- Takes a servo motor's torque to the input gears of a robot's shoulder reducer, some way ahead of the motor.
- Datum: the motor's mounting face, along the shaft, mm.
- Motor shaft: 32 diameter, ending at 50, with a 10 x 8 x 32 key and an M8 thread 24 deep in its end. A 35 mm collar ends at 4.5 and mustn't be touched.
- Driven gears: three, equally spaced, module 1.25, 81 teeth, 12 wide from 146 to 158, centres 61.9 from the axis.
- The way there is a 54 mm bore through the reducer.
- Beyond the gears, a cast wall stands at 172.
- The motor must come off with the pinion on it. There is no other bearing.
- 25 Nm steady, 60 Nm peak, about 5,000 rpm, in oil.
- 800 a year.

Three gears share the load evenly round the pinion, so their side forces cancel and it can hang on the motor shaft alone. Each tooth contact carries 60 / 0.01125 / 3 = 1.8 kN at peak. That calls for hard flanks on a tough core: 16MnCr5, turned, hobbed and case-hardened.

The centre distance fixes 18 teeth. They are 16 wide, which covers the 12 mm gears with 2 mm over at each end. Behind them a 19 mm neck lets the hob run out. With its 9 mm bore, this neck is the weakest section, at 47 MPa of shear under 60 Nm.

The socket is 32.02 and 45 deep, so its floor meets the shaft's end while the mouth stays clear of the collar. A long M8 screw through the bore clamps that floor to the shaft; its head ends at 168, 4 mm short of the wall. The 48 mm hub leaves 4.7 mm over the keyway and passes the 54 mm bore with 3 mm all round.

The keyway is slotted from the mouth. If it stopped against solid metal 4 mm short of the socket's floor, the tool would have no run-out, so the socket has a groove at its floor, 41 in diameter and 5 wide. The keyway's corners reach 20.1 mm from the axis when it is cut 0.2 mm over its depth, and the groove reaches 20.5. That leaves 3.5 mm of hub round it, and the key ends 2 mm before it.

The part in build123d (millimetres):

```python
"""A2 (shoulder) pinion. Its mouth is at z = 0, which lies 5 ahead of the motor's mounting face; the teeth are at the far end."""

import math
from collections import namedtuple
from functools import partial
from build123d import *

EDGE = 0.5  # chamfer on turned corners
PRESSURE_ANGLE = 20
Motor = namedtuple("Motor", "name flange body length cap cap_length plugs pilot circle screw flange_t shaft key bearing kg")
MAIN_MOTOR = Motor("AC servo motor 180 flange, 25 Nm (60 peak), up to 5500 rpm, 400 V, with 24 V brake and resolver", 180, 170, 270, 118, 54, ("Main power plug", "Signal plug"),
                   114, 200, 12, 18, (32, 50), (10, 8, 32), (35, 72, 17), (7, 6.5, 2.3, 5.5, 3.5, 0.4))  # kg: housing, stator, winding, rotor, brake, resolver
Reducer = namedtuple("Reducer", "name flange_d flange body_d body carrier_d ring_d face disc length bore pins pin_circle pin_d throw cam_d journal_d gears case_screws carrier_screws kg")
MAIN_REDUCER = Reducer("two-stage cycloidal reducer, 4900 Nm", 340, (14, 50), 272, (8, 96), 216, 248, 36, 16, 100, 54, 58, 240, 7, 1.25, 48, 34, (1.25, 18, 81),
                       (10, 304, 20), (16, tuple(90 * k + a for k in range(4) for a in (-22, 0, 22)), 184), (16, 10, 7.5, 1.5, 3.5))
A1_GEARS = (2, 20, 114)
BACKLASH = 0.12
CLOSE = 0.02
KEY_DEPTH = {4: (2.5, 1.8), 5: (3, 2.3), 8: (4, 3.3), 10: (5, 3.3)}  # DIN 6885: in the shaft, in the hub
LOW_KEY_DEPTH = (1.9, 1.2)
Z = Vector(0, 0, 1)


def polar(r, angle):
    return r * math.cos(math.radians(angle)), r * math.sin(math.radians(angle))


def spun(profile, plane=Plane.XY):
    """A body of revolution about the plane's normal from (radius, height) or (radius, height, corner radius)."""
    with BuildPart(mode=Mode.PRIVATE) as part:
        with BuildSketch(Plane.XZ) as sketch:
            Polygon(*[p[:2] for p in profile], align=None)
            for r, z, radius in (p for p in profile if len(p) == 3):
                fillet(sketch.vertices().sort_by_distance((r, z, 0))[0], radius)
        revolve(axis=Axis.Z)
    return plane.location * part.part.solid()


def tube(outer, inner, z0, z1, plane=Plane.XY):
    return spun([(inner / 2, z0), (outer / 2, z0), (outer / 2, z1), (inner / 2, z1)], plane)


def outline(corners, radius=0):
    """A flat face with rounded corners; a third number is that corner's own radius."""
    with BuildSketch(mode=Mode.PRIVATE) as sketch:
        Polygon(*[c[:2] for c in corners], align=None)
        for c in corners:
            if r := c[2] if len(c) == 3 else radius:
                fillet(sketch.vertices().sort_by_distance((*c[:2], 0))[0], r)
    face = sketch.sketch.face()
    return face if face.normal_at().Z > 0 else -face


def box_outline(u0, u1, v0, v1, radius=0):
    return outline([(u0, v0), (u1, v0), (u1, v1), (u0, v1)], radius)


def prism(face, z0, z1, plane=Plane.XY):
    return plane.location * Solid.extrude(Pos(0, 0, z0) * face, Z * (z1 - z0))


def cut(*tools):
    add(list(tools), mode=Mode.SUBTRACT)


Round = namedtuple("Round", "outside inside grooves recesses square", defaults=((), (), (), ()))


def length_of(shape):
    return sum(length for _, length in shape.outside)


def contour(steps, way, square=()):
    """(radius, z) along the steps, with their free corners chamfered; way is 1 outside and -1 inside."""
    points, z = [], 0
    for k, (d, length) in enumerate(steps):
        ends = []
        for j, at in ((k - 1, z), (k + 1, z + length)):
            drop = way * (d - steps[j][0]) / 2 if 0 <= j < len(steps) else 2 * EDGE
            ends.append(EDGE if d and drop >= 2 * EDGE and at not in square else 0)
        points += [(d / 2 - way * ends[0], z)] * bool(ends[0]) + [(d / 2, z + ends[0]), (d / 2, z + length - ends[1])] + [(d / 2 - way * ends[1], z + length)] * bool(ends[1])
        z += length
    return points


def turned(shape):
    """Revolves the shape into the part that is being built."""
    inside = list(shape.inside)
    if (rest := length_of(shape) - sum(length for _, length in inside)) > 1e-6:
        inside.append((0, rest))
    add(spun(contour(shape.outside, 1, shape.square) + contour(inside, -1, shape.square)[::-1]))
    for d, z, width in shape.grooves:
        cut(tube(d + 20, d, z, z + width))
    for d, z, width in shape.recesses:
        cut(tube(d, 0, z, z + width))


def half_tooth(module, teeth, backlash, r):
    """Half the angle of an involute tooth at this radius."""
    pitch, angle = module * teeth / 2, math.radians(PRESSURE_ANGLE)
    lean = math.acos(min(pitch * math.cos(angle) / r, 1))
    return math.degrees((math.pi * module / 2 - backlash) / 2 / pitch + math.tan(angle) - angle - math.tan(lean) + lean)


def gear_outline(module, teeth, backlash=BACKLASH):
    """Involute teeth, the first on +x."""
    pitch, half = module * teeth / 2, partial(half_tooth, module, teeth, backlash)
    root, tip = pitch - 1.25 * module, pitch + module
    foot = max(pitch * math.cos(math.radians(PRESSURE_ANGLE)), root)
    radii = [foot, (foot + tip) / 2, tip]
    edges = []
    for k in range(teeth):
        a = 360 * k / teeth
        up, down = [polar(r, a - half(r)) for r in radii], [polar(r, a + half(r)) for r in radii[::-1]]
        edges += [Edge.make_three_point_arc(*up), Edge.make_line(up[-1], down[0]), Edge.make_three_point_arc(*down)]
        if root < foot:
            edges += [Edge.make_line(polar(root, a - half(foot)), up[0]), Edge.make_line(down[-1], polar(root, a + half(foot)))]
        edges.append(Edge.make_line(polar(root, a + half(foot)), polar(root, a + 360 / teeth - half(foot))))
    face = Face(Wire(edges))
    return face if face.normal_at().Z > 0 else -face


def hob(module, teeth, z0, z1, backlash=BACKLASH):
    cut(tube(module * (teeth + 4), 0, z0, z1) - prism(gear_outline(module, teeth, backlash), z0 - 1, z1 + 1))


def tip_d(module, teeth):
    return module * (teeth + 2)


def keyway_reach(bore, key, low=False):
    return bore / 2 + (LOW_KEY_DEPTH if low else KEY_DEPTH[key])[1]


def keyway(bore, key, z0, z1, low=False):
    cut(prism(box_outline(0, keyway_reach(bore, key, low), -key / 2, key / 2), z0, z1))


PINION_AT = 5  # a pinion's mouth, just clear of the collar on the motor's shaft; a centre screw clamps its web to the shaft's end


def pinion_socket(m):
    return m.shaft[0] + CLOSE, m.shaft[1] - PINION_AT


def socket_keyway(m):
    bore, depth = pinion_socket(m)
    return bore, m.key[0], 0, depth - 4


SOCKET, MAIN_TEETH, TOPPED = pinion_socket(MAIN_MOTOR), MAIN_REDUCER.gears[:2], 0.4
KEYWAY_RELIEF = 41, SOCKET[1] - 5, 5  # the slotting tool runs out in this groove at the socket's floor: diameter, from, width
MAIN_PINIONS = {1: (Round([(50, 49), (34, 13), (tip_d(*A1_GEARS[:2]), 20)], [SOCKET, (9, 27), (15, 10)], square=(45, 62, 72, 82)), A1_GEARS[:2]),
                2: (Round([(48, 52), (28, 72), (19, 15), (tip_d(*MAIN_TEETH), 16)], [SOCKET, (9, 110)], recesses=[KEYWAY_RELIEF], square=(45, 139, 155)), MAIN_TEETH),
                3: (Round([(48, 52), (28, 157), (25 - CLOSE, 16), (19, 12), (tip_d(*MAIN_TEETH) - TOPPED, 16)], [SOCKET, (12, 105), (9, 6), (13.5, 97)], square=(45, 150, 156, 225, 237, 253)), MAIN_TEETH)}
axis = 2

shape, teeth = MAIN_PINIONS[axis]
with BuildPart() as part:
    turned(shape)
    keyway(*socket_keyway(MAIN_MOTOR))
    hob(*teeth, length_of(shape) - shape.outside[-1][1], length_of(shape))

result = part.part
```
